- Body of a three-pole motor overload relay, 690 V. It carries current paths, terminals and trip mechanism, with at least 5.5 mm through air between poles.
- Datum: x from the middle, z up from the foot, d forward from the lid joint.
- Poles at x 0, ±17.8: straps 9.6 mm wide, at their foot from 4.8 mm left to 6.5 mm right of the pole's middle, seat at d 31.4; M3.5 screws 1.4 mm right, z 14.5.
- Cable clamps 13.7 wide, 11.2 deep, centred at d 40.8, under a snap-on cover; 4 N m each.
- Two 2 mm slides cross the poles at z 53 and 57.
- Pivot pins: 2 mm at x -16.35, z 84.5; 1.2 mm at x 13.5, z 80.
- Top controls at x -13.3, 0, 6.4, 14.5.
- Control terminals, 1 mm thick: z 88, x ±5.15, ±15.45.
- Lid catches: x ±23.7, z 3.1 and 99.9; x ±23.2, z 66.
- Room: 60 wide, 125 high.
- 100,000 a year.

Nearly every other part locates on this one, so it is a single moulding. PA6-GF30 V0 is stiff enough for the clamps, and flame-retardant.

The pole and switch chambers open toward the lid. Poles, slides and levers go in from one side, in sight, and the lid shuts them in. Partitions 1.3 mm thick at the mouth separate the poles, with notches for the slides.

The clamps face the other way, in bays 14.4 mm wide. A 13.7 mm clamp can hardly turn there, so the bay walls take the 4 N m. Neighbouring clamps are only 17.8 - 13.7 = 4.1 mm apart in a straight line. The barriers between them therefore reach 6.6 mm past their fronts, which makes the way round more than 13 mm.

Four ribs beside each strap stop the pole turning on its single screw. The live screw heads lie sunk inside collars. Deep faces have 0.5° draft, and chamber corners a 0.8 mm cove.

The part in CadQuery (millimetres):

```python
"""Housing. x and z are the brief's; y runs toward the lid, with the lid joint at y 24.5, so y = 24.5 - d."""

import cadquery as cq
from math import cos, dist, radians, sin, tan

DRAFT = 0.5
PLAY = 0.15
SIDES = (-1, 1)
HALF, TOP, WALL, COVE = 27.2, 103, 1.5, 0.8
INNER, IN_WALL = 25.6, 26.3  # ribs end inside the side wall
BACK, SEAM, FRONT, LOW_FRONT, NOSE = 28.5, 24.5, 0, -10, -28.5  # y of the faces
LID_IN, LOW_IN, RIB_END = BACK - WALL, LOW_FRONT + WALL, SEAM - WALL
CEILING, STEP, SIDE_TOP, HORN, HORN_Y = 101, 73.4, 72.2, 74.2, -24.2
BAY_FLOOR, SILL, SHOULDER = 26, 29, 49.5
BAY_HALF, BAY_LOW_HALF = 7.2, 7.9
CATCH_X, CATCH_TOP, CATCH_LOW, CATCH_REACH = 23.7, 99.9, 3.1, 11.6
CATCHES = [(CATCH_X, CATCH_TOP, FRONT, LID_IN), (23.2, 66, LOW_FRONT, LID_IN), (CATCH_X, CATCH_LOW, LOW_FRONT, RIB_END)]
LID_FOOT, TONGUE_HALF = 28, 2.4
DECK, DECK_END, PARTITION_HALF = (58.7, 59.9), -15.2, 0.65  # walls round the poles, at the seam
PITCH = 17.8
POLES = (-PITCH, 0, PITCH)
PARTITIONS = (-PITCH / 2, PITCH / 2)
POLE_SCREW, POLE_HOLE, COLLAR_D, COLLAR_H = (1.4, 14.5), 3.9, 11, 1.8
SCREW_SEAT = LOW_FRONT + 1.6  # the live head lies sunk behind its collar
STRAP_Y = SCREW_SEAT + WALL
COPPER = 2
FOOT_X = 6.4
STRAP_HALF, SADDLE_Z, CABLE_Z = 4.7, 41.3, 47.8
STRAP_RIB_Z = 33
TRIM_STOCK, GRIP = 0.1, 0.02  # the strap leaves its trimming die 0.1 wider each side, and so sits tight between the housing's ribs
LINE_X, LINE_Y, TANG_Z = (3.2, 5.7), (-1.6, 5.9), (45, 50.5)  # line strap: its faces, its leg and its tang
REST_LEDGE = 34.7
AUX_PITCH = 10.3
AUX_Z = 88
AUX_T = 1
AUX_X = [AUX_PITCH * k for k in (-1.5, -0.5, 0.5, 1.5)]
AUX_NOSE = -3.7
AUX_WALL = (8.8, 10.3)
AUX_SEAT = 101.8
TERMINAL_HALF = 3.7
TERMINAL_Y = (1.5, 9.8)
TERMINAL_X = (-TERMINAL_HALF, 4.65)  # the right edge runs in a groove of the rib, so that a wire cannot lift the terminal
SKIRT_Z = 94.4
LANE = (11.2, 15.2)
DIAL = (-13.3, 19.2)
DIAL_D = 13.4
MODE = (0, 19.2)
MODE_D = 9
TEST, TEST_D = (6.4, 15.5), 3
BUTTON = (14.5, 17.5)
BUTTON_HALF = 4.8
BUTTON_Y = (13.4, 24.35)
SELECTOR = (BUTTON[0], 22.3)
BUTTON_STOP = 92
TOE_X, TOE_Z, FINGER_X, FINGER_Z = (21.3, 23.9), 74.9, (6.3, 7.05), 79.6  # the button's reset cam, and its stop finger, set for the bowed leaf
STEM_X = (-1.3, 0.3)  # of the test pin, from its head
MID, LEVER_HALF, PIN_D = 20.5, 3, 2
SLIP = 0.05
ROCKER_PIN_D, PIN_END = 1.2, 26.3  # a thin pin keeps friction under a tenth of the trip travel
PUSH_Z = 57
PULL_Z = 53
SLIDE_T = 2
SLIDE_Y = (22.2, 26.9)
LINK_PIVOT, HINGE, ROCKER_PIVOT = (-16.35, 84.5), (-17.8, 77), (13.5, 80)
PINS = {LINK_PIVOT: (PIN_D, 16), ROCKER_PIVOT: (ROCKER_PIN_D, 12)}  # diameter, length
RETURN_SEAT = 92.5
RETURN_PIP = (11.5, 2.5)
ARM_UNDER = -1.5
RESET_ARM = (6, -9)
KNUCKLE_D = 2.4


def about(middle, half):
    return middle - half, middle + half


def swung(point, pivot, angle=0):
    """Where a point of a lever lies, with the lever on its pivot and turned by angle."""
    c, s = cos(radians(angle)), sin(radians(angle))
    return pivot[0] + point[0] * c - point[1] * s, pivot[1] + point[0] * s + point[1] * c


def narrowing(ys):
    """What each side loses from ys[0] to ys[1]; what is deeper than 3 mm gets the draft."""
    depth = abs(ys[1] - ys[0])
    return depth * tan(radians(DRAFT)) if depth > 3.01 else 0


def corners(us, vs):
    return [(us[0], vs[0]), (us[1], vs[0]), (us[1], vs[1]), (us[0], vs[1])]


def block(xs, ys, zs):
    """A block that narrows from ys[0] to ys[1]."""
    inset = narrowing(ys)
    low, high = (0, inset) if ys[0] < ys[1] else (inset, 0)  # insets of the ends at the lower and the higher y
    width, height = xs[1] - xs[0], zs[1] - zs[0]
    return cq.Workplane(origin=(xs[0] + low, min(ys), zs[0] + low)).wedge(
        width - 2 * low, abs(ys[1] - ys[0]), height - 2 * low,
        high - low, high - low, width - high - low, height - high - low,
        centered=False,
    )


def row(tool, xs):
    """Repeats features along x."""
    return cq.Workplane().newObject([tool.val().moved(cq.Location((x, 0, 0))) for x in xs])


def pair(xs, ys, zs):
    """A block and its mirror image."""
    return row(block(xs, ys, zs), (0, -sum(xs)))


def peg(centre, d, ys):
    """A round peg along y that narrows from ys[0] to ys[1]."""
    r = d / 2
    return (
        cq.Workplane("XY", origin=(centre[0], 0, centre[1]))
        .polyline([(0, ys[0]), (r, ys[0]), (r - narrowing(ys), ys[1]), (0, ys[1])])
        .close()
        .revolve(360, (0, 0, 0), (0, 1, 0))
    )


def across(points, xs):
    """Extrudes a (y, z) outline along x."""
    return cq.Workplane("YZ", origin=(xs[0], 0, 0)).polyline(points).close().extrude(xs[1] - xs[0])


def upright(points, zs):
    """Extrudes an (x, y) outline along z."""
    return cq.Workplane("XY", origin=(0, 0, zs[0])).polyline(points).close().extrude(zs[1] - zs[0])


def disc(centre, d, zs, arc=(0, 360)):
    """An upright cylinder, or its sector between two angles."""
    cylinder = cq.Solid.makeCylinder(d / 2, zs[1] - zs[0], angleDegrees=arc[1] - arc[0])
    return cq.Workplane(obj=cylinder.moved(cq.Location((*centre, zs[0]), (0, 0, 1), arc[0])))


def index_marks(grow):
    """Outlines of the dial's pointer and the mode tab on the auxiliary cover."""
    x = DIAL[0]
    return [[(x - 2.4 - grow, 8), (x + 2.4 + grow, 8), (x + 0.2 + grow, 12.3 + 2 * grow), (x - 0.2 - grow, 12.3 + 2 * grow)],
            [(-5.5 - grow, 8), (5.5 + grow, 8), (5.5 + grow, 12.7), (5, 13.2 + grow), (-5, 13.2 + grow), (-5.5 - grow, 12.7)]]


def chamber(xs, floor, zs):
    """A room from the seam, its corners rounded with half the wall."""
    return block(xs, (SEAM, floor), zs).edges("not >Y").fillet(COVE)


def load_bays(body):
    """Three terminal bays between barriers, on four gusseted feet."""
    body = (
        body.cut(block(about(0, 30), (NOSE, FRONT), (HORN, 110)))
        .cut(across(corners((HORN_Y, FRONT), (STEP, 76)), about(0, 30)))  # the cover's roof lies behind the horns
        .cut(pair((25.3, 30), (NOSE, FRONT), (SIDE_TOP, 76)))
        .cut(pair((24, 30), (NOSE, LOW_FRONT), (SIDE_TOP, 76)))
    )
    for half, top in ((BAY_LOW_HALF, SHOULDER), (BAY_HALF, 77)):
        bay = block(about(0, half), (NOSE, LOW_FRONT), (BAY_FLOOR, top)).faces(">Y").edges().fillet(COVE)
        body = body.cut(row(bay, POLES))
    feet = (-17.6, 0, 17.6)
    return (
        body.cut(row(block(about(0, 7.8), (NOSE, NOSE + 2.5), (SHOULDER - 1, 54.5)), POLES))
        .cut(block(about(0, 30), (NOSE, -24.5), (BAY_FLOOR, SILL + PLAY)))
        .cut(row(block(about(0, 5.8), (NOSE, LOW_FRONT), (-1, BAY_FLOOR - WALL)), feet))
        .cut(row(block(about(0, 5.8), (NOSE, -22.5), (20, SILL)), feet))
        .cut(pair((7.4, 10.2), (NOSE, LOW_FRONT), (-1, 22.5)))
        .cut(across([(LOW_FRONT, -1), (LOW_FRONT, 12.3), (NOSE, 22.7), (NOSE, -1)], about(0, 30)))
    )


def pole_chambers(body):
    """A compartment for each pole, with seats for its straps and guides for the slides."""
    side, ledge = PITCH / 2 + PARTITION_HALF, LID_FOOT + WALL - PLAY
    for xs in ((-INNER, -side), about(0, PITCH / 2 - PARTITION_HALF), (side, INNER)):
        body = body.cut(chamber(xs, LOW_IN, (1.6, DECK[0])))
    body = (
        body.cut(block(about(0, INNER + SLIP), (SEAM, RIB_END), (1.55, ledge + 0.3)))  # for the lid's foot
        .cut(block((-INNER, DECK_END), (SEAM, MID - 1.5 - PLAY), (DECK[0] - 1, DECK[1] + 1)))  # its edge keeps the differential lever on its pin
        .union(block((DECK_END, INNER - PLAY), (SEAM, LID_IN - PLAY), DECK))
        .union(row(block(about(0, PARTITION_HALF), (SEAM, LID_IN - PLAY), (ledge + 0.3, DECK[0])), PARTITIONS))  # reaches into the lid
    )
    for z in (PUSH_Z, PULL_Z):
        body = body.cut(row(block(about(0, 2), (LID_IN, SLIDE_Y[0] - 0.1), about(z, SLIDE_T / 2 + PLAY)), PARTITIONS))
    body = (
        body.cut(row(block(about(0, STRAP_HALF + PLAY), (LOW_FRONT, LOW_IN), (REST_LEDGE, SADDLE_Z + 2.2)), POLES))
        .union(row(peg((0, CABLE_Z), 2 * (CABLE_Z - SADDLE_Z) - 1.2, (LOW_FRONT, LOW_IN)), POLES))  # stops the cable
        .union(row(peg(POLE_SCREW, COLLAR_D, (LOW_FRONT, LOW_FRONT - COLLAR_H)), POLES))
        .union(row(peg(POLE_SCREW, COLLAR_D, (LOW_IN, STRAP_Y)), POLES))
        .union(row(block(about(0, 8.5), (LOW_IN, STRAP_Y), about(STRAP_RIB_Z, 0.9)), POLES))
    )
    # four ribs grip the load strap's edges, so that the pole cannot turn on its screw
    for side, edge, z in ((-1, STRAP_HALF, 10.5), (1, FOOT_X, 10.5), (-1, STRAP_HALF, STRAP_RIB_Z), (1, STRAP_HALF, STRAP_RIB_Z)):
        face = edge + TRIM_STOCK - GRIP
        rib = ((face, LOW_IN), (face, STRAP_Y + COPPER), (face + 0.5, STRAP_Y + 3), (8.5, STRAP_Y + 3), (8.5, LOW_IN))
        body = body.union(row(upright([(side * x, y) for x, y in rib], about(z, 0.9)), POLES))
    return (
        body.cut(row(peg(POLE_SCREW, 8.2, (NOSE, SCREW_SEAT)), POLES))
        .cut(row(peg(POLE_SCREW, POLE_HOLE, (SCREW_SEAT, STRAP_Y)), POLES))
        .union(row(block((LINE_X[0] - WALL, 8.2), (LOW_IN, LINE_Y[0] - 0.1), (TANG_Z[0] - WALL, TANG_Z[1] + WALL)), POLES))  # socket of the tang
        .cut(row(block((LINE_X[0] - GRIP, LINE_X[1] + GRIP), (LINE_Y[0], LOW_IN), (TANG_Z[0] - 0.05, TANG_Z[1] + 0.05)), POLES))
    )


def auxiliary_bays(body):
    """Four bays between ribs, each with a slot for its terminal and a pocket for the screw."""
    body = (
        body.union(block(about(0, 21.5), (WALL, AUX_WALL[1]), (79, 102)))
        .cut(row(block(about(0, 4.25), (AUX_NOSE, AUX_WALL[0]), (AUX_Z + 0.8, 105)), AUX_X))
        .cut(row(block(about(0, 4.25), (AUX_NOSE, FRONT), (80, 90)), AUX_X))
        .cut(row(block(about(0, 3.05), (FRONT, AUX_WALL[0]), (80.5, 90)), AUX_X))
        .cut(row(block((0, 3.55), (FRONT, TERMINAL_Y[0]), (86.5, 90)), AUX_X))  # for the washer's tab
        .cut(row(block(about(0, 2.4), AUX_WALL, (AUX_Z - 1.15, AUX_Z)), AUX_X))
        # the terminal's seat takes the screw's torque, and its blind end the pull of the wire
        .cut(row(across(corners((TERMINAL_Y[0], AUX_WALL[1]), (AUX_Z, AUX_Z + AUX_T)), TERMINAL_X), AUX_X))
        .cut(block(about(0, 15), (AUX_NOSE, FRONT), (80, 85)))
        .cut(across([(AUX_NOSE, 87.5), (-2.3, 89), (-2.3, 93.5), (AUX_NOSE, 95.5)], about(0, 15)))
        .cut(upright(corners(about(0, 15), (-1.2, AUX_WALL[0])), (AUX_SEAT, 105)))
    )
    for mark in index_marks(PLAY):
        body = body.cut(upright(mark, (TOP - 0.85, 105)))
    return body.cut(pair((19, 20.5), (AUX_NOSE, 0.3), (SKIRT_Z - 0.3, SKIRT_Z + 1.3)))  # for the cover's barbs


def switch_seats(body):
    """Bosses, stops, guides and spring seats of the trip mechanism."""
    wall = AUX_WALL[1]
    for pivot, root, end in ((LINK_PIVOT, wall, 14), (ROCKER_PIVOT, wall, MID - LEVER_HALF - PLAY)):
        body = body.union(peg(pivot, 4.4, (root, end)))
    x, z = swung(RESET_ARM, ROCKER_PIVOT)
    body = (
        body.union(block(about(ROCKER_PIVOT[0], 2.4), (WALL, wall), (77.6, 80)))
        .union(block(about(0, 0.8), (LOW_IN, LANE[1]), (DECK[1] - 1, 71.5)))  # barrier between NO and NC
        .union(block(about(0, 0.7), (WALL, LANE[1]), (71, 90)))
        .union(block((x - 3, x - KNUCKLE_D / 2 + 0.23), (LOW_IN, MID - 1.2), (DECK[1] - 1, z + 1.5)))  # rest of the rocker
        .union(block((-2.1, 0.9), (WALL, MID + 1), (71.2, HINGE[1] + ARM_UNDER + 0.13)))  # rest of the release lever: it sets the cold dead centre
        .union(block((TOE_X[1] - 0.05, IN_WALL), (WALL, RIB_END), about(TOE_Z, 1)))  # these back the button's cam and finger
        .union(block((FINGER_X[0] - 1.6, FINGER_X[0]), (WALL, LANE[1]), (FINGER_Z - 4, FINGER_Z + 0.8)))
        .union(block((10.85, 19), (wall, 20), (BUTTON_STOP - 1.6, BUTTON_STOP + 0.03)))
        .union(block((SELECTOR[0] + 0.5, 21.3), (wall, 24), (BUTTON_STOP - 1.6, BUTTON_STOP + 0.03)))
        .union(block((20.8, IN_WALL), (WALL, 24), (BUTTON_STOP - 2.2, BUTTON_STOP + 0.03)))
        .cut(block((TOE_X[0] - PLAY, TOE_X[1] + PLAY), (24, MID - 1.5 - PLAY), about(BUTTON_STOP, 3)))
        .union(block(about(BUTTON[0], 3.5), (wall, 20), (BUTTON_STOP - 1, BUTTON_STOP + 0.7)))
        .cut(block(about(BUTTON[0], 2.6), (20, BUTTON[1] - 2.6), (BUTTON_STOP - 0.1, 94)))
    )
    x = swung(RETURN_PIP, HINGE)[0]
    left, right = (TEST[0] + u for u in STEM_X)
    return (
        body.union(block(about(x, 3.55), (wall, RIB_END), (RETURN_SEAT - 2, RETURN_SEAT + 1.5)))
        .cut(block(about(x, 2.2), (RIB_END, MID - 2.2), (89, RETURN_SEAT + 0.03)))
        .union(block((left - 1.6, right + 1.2), (wall, 17), (93.5, 96)))
        .cut(block((left - PLAY, right + PLAY), (17, TEST[1] - PLAY), (93, 97)))
    )


def catch_ducts(body):
    """The windows that end in ledges for the lid's snap arms."""
    for x, z, face, root in CATCHES:
        ledge = root - CATCH_REACH + SLIP
        body = (
            body.union(pair((x - 2.9, IN_WALL), (face + WALL, ledge + WALL), about(z, 2.7)))
            .cut(pair(about(x, 1.6), (face - COVE, ledge), about(z, 1.4)))
            .cut(pair((x - 1.3, x + 0.6), (ledge, ledge + WALL), about(z, 1.1)))
        )
    return body


def side_notch():
    """The opening into the switch chamber, under the auxiliary terminals."""
    return (
        cq.Workplane("YZ", origin=(-20.2, 0, 0))
        .polyline([(FRONT - 1, 75), (8, 75.1), (8, 80.3), (FRONT - 1, 80.4)])
        .close()
        .extrude(-HALF)
        .edges("|X and >Y")
        .fillet(2.4)
    )


def rib_roots():
    """Where the step, the roof, ribs and catch ducts meet a wall in a cove."""
    on_deck = [(x, 5, DECK[1]) for x in (-1, 1, 16.5, 18.5)]
    on_sides = [(side * INNER, y, z) for side in SIDES for y, z in ((4, 6), (4, 63), (4, 69), (12, 97))] + [(INNER, 12, z) for z in about(TOE_Z, 1)]
    behind_bays = [(x, AUX_WALL[1], z) for x, z in ((0, CEILING), (-1, 84.5), (1, 84.5), (6, 93.5), (6, 96), (-6, 90.5), (-6, 94), (16, 90.5))]
    return [(0, FRONT, STEP), *on_deck, *on_sides, *behind_bays]


housing = (
    cq.Workplane("XZ", origin=(0, SEAM, (TOP + 0.2) / 2))
    .sketch()
    .rect(2 * HALF, TOP + 0.2)
    .vertices()
    .fillet(0.6)
    .finalize()
    .extrude(SEAM - NOSE, taper=DRAFT)
)
housing = load_bays(housing)
housing = housing.union(block(about(0, 21.7), (FRONT, AUX_NOSE), (80.5, TOP - 0.1)))
for y, above, radius in ((NOSE, 70, 3.5), (AUX_NOSE, 100, 2)):
    tips = cq.selectors.BoxSelector((-30, y - 0.01, above), (30, y + 0.01, TOP))
    housing = housing.edges("|X").edges(tips).fillet(radius)
housing = housing.cut(chamber(about(0, INNER), LOW_IN, (DECK[1], 71.3)))
housing = housing.cut(chamber(about(0, INNER), WALL, (68, CEILING + 0.1)))
housing = pole_chambers(housing)
housing = auxiliary_bays(housing)
housing = switch_seats(housing)
housing = catch_ducts(housing)
for pivot, (d, length) in PINS.items():
    pin = cq.Workplane("XZ", origin=(0, PIN_END, 0)).moveTo(*pivot).circle((d + SLIP) / 2).extrude(length)
    housing = housing.cut(pin)
housing = housing.cut(side_notch())
housing = housing.cut(cq.Workplane("XZ").center(CATCH_X, 86.5).slot2D(13.4, 3, 90).extrude(-WALL))
housing = housing.cut(block(about(0, 30), (FRONT, 0.3), (78.5, 79)))  # groove under the auxiliary terminals
roof = (CEILING - 0.3, TOP + 1)
housing = housing.cut(block(about(BUTTON[0], BUTTON_HALF + 0.2), (SEAM, BUTTON_Y[0] - PLAY), roof))
for centre, d in ((DIAL, DIAL_D), (MODE, MODE_D), (TEST, TEST_D)):
    housing = housing.cut(disc(centre, d + 2 * PLAY, roof))
housing = housing.cut(disc(MODE, MODE_D + 1.3, roof, arc=(180, 360)))
housing = housing.cut(block(about(MODE[0], TONGUE_HALF + PLAY), (SEAM, 22), roof))  # the lid's tongue replaces a thin web
for root in rib_roots():
    nearest = min(housing.edges().vals(), key=lambda edge: dist(edge.positionAt(0.5).toTuple(), root))
    housing = housing.newObject([nearest]).fillet(COVE)
# the NO terminal's groove runs on through the barrier
groove = across(corners((TERMINAL_Y[0], LANE[1]), (AUX_Z, AUX_Z + AUX_T)), (0, TERMINAL_X[1]))
housing = housing.cut(row(groove, AUX_X[1:2]))

result = housing
```
